A 2.1 kg battery slides into a drone toward -x and must stay there until a finger releases it. You design the catch, which turns on a fixed 2 mm pin. Datum: the pin's axis, z up.

The battery's underside is at z 2.9. Its recess is 18 mm wide and runs from x -6 to a wall 20.52 mm from the pin's axis, leaning 12°; its roof is at z 6.5. Foam pushes the battery toward +x with 25 N. The floor plate lies between z 1 and 2.52, with an opening from x -21.1 to 4, 18 mm wide. Cheeks stand 16.6 mm apart. They reach down to z -7.3 and back to x 18, and a bridge joins them above x 4.5, with its underside at z -0.5 and a 6.3 mm hole at x 10.5 that passes the spring.

A coil spring, 5.5 mm across, 8.3 mm free, 3.35 N/mm, pushes down from the floor at x 10.5. Release effort below 12 N, with the battery pressed home. Outdoors; 300 a year.

The 25 N push must not open the catch. So the tooth's face is an arc of 20.5 mm about the pin: the force runs straight through the axis. The tooth rises to z 5.9, 3 mm into the recess. Its back slopes, so the incoming battery presses it down.

The piece is a rocker, 16 mm wide. Its toe runs under the floor plate beyond the opening and stops it when shut. Pushing the tab up turns it until a heel meets the bridge at 11°, where the tooth's top lies about 0.6 mm below the battery.

The spring sits in a pocket at z -5, so it is 6 mm long and gives 7.7 N. At the tab's end, 17 mm out, that is 7.7 x 10.5 / 17 = 5 N, rising to 9 N when open. The tab's underside is at z -6, inside the cheeks.

PA12 printed from powder carries this easily, and shapes arc, heel and pocket without a tool.

CAD program (CadQuery, mm):

```python
"""Latch. A rocker: 5 to 9 N up on its tab draw the tooth out of the battery; its toe rests under the floor.

The tooth's face is an arc about the pin, so the pack's push doesn't open it and it drops in as soon as the pack is home."""

import math

import cadquery as cq

SIDE_Z = 171
FLOOR_T = 1.52
FLOOR_Z = SIDE_Z - FLOOR_T
GUIDE_T = 0.38
PACK_Z = SIDE_Z + GUIDE_T
LATCH_W = 16
LATCH_TURN = 11
LATCH_PIN = (2, 24)
TAB_L = 17
LATCH_ROOF = LATCH_PIN[0] / 2
LATCH_Z = FLOOR_Z - LATCH_ROOF
TOOTH_R = 20.5
TOOTH_BITE = 3
TOE_L = 24
SPRING_X = 10.5
SPRING_SEAT = -5
SPRING_D = 5.5
BRIDGE_T = 1.5

TOOTH_TOP = PACK_Z - LATCH_Z + TOOTH_BITE

turn = math.radians(-LATCH_TURN)
heel_y = LATCH_ROOF - BRIDGE_T
heel = [(x * math.cos(turn) - heel_y * math.sin(turn), x * math.sin(turn) + heel_y * math.cos(turn))
        for x in (6.8, 4.8)]
under, hub = SPRING_SEAT - 1, 2.4
body = [(-TOE_L, LATCH_ROOF), (-TOE_L, -0.8), (-4, -2.4), (7, under), (TAB_L, under), (TAB_L, under + 1.4), *heel,
        (3.2, -0.8), (hub, 1.2), (1, hub), (-8.5, hub), (-8.5, LATCH_ROOF)]
tooth = [(-TOE_L, LATCH_ROOF), (-8.5, LATCH_ROOF), (-8.5, hub), (2.2 - TOOTH_R, TOOTH_TOP), (-TOE_L, TOOTH_TOP)]

latch = (
    cq.Workplane("XZ").polyline(tooth).close().extrude(LATCH_W / 2, both=True)
    .intersect(cq.Workplane("XZ").circle(TOOTH_R).extrude(LATCH_W, both=True))
    .union(cq.Workplane("XZ").polyline(body).close().extrude(LATCH_W / 2, both=True))
    .cut(cq.Workplane("XZ").circle(LATCH_PIN[0] / 2 + 0.12).extrude(LATCH_W, both=True))
    .cut(cq.Workplane("XY", origin=(SPRING_X, 0, SPRING_SEAT)).circle(SPRING_D / 2 + 0.4).extrude(-SPRING_SEAT))
)

result = latch
```
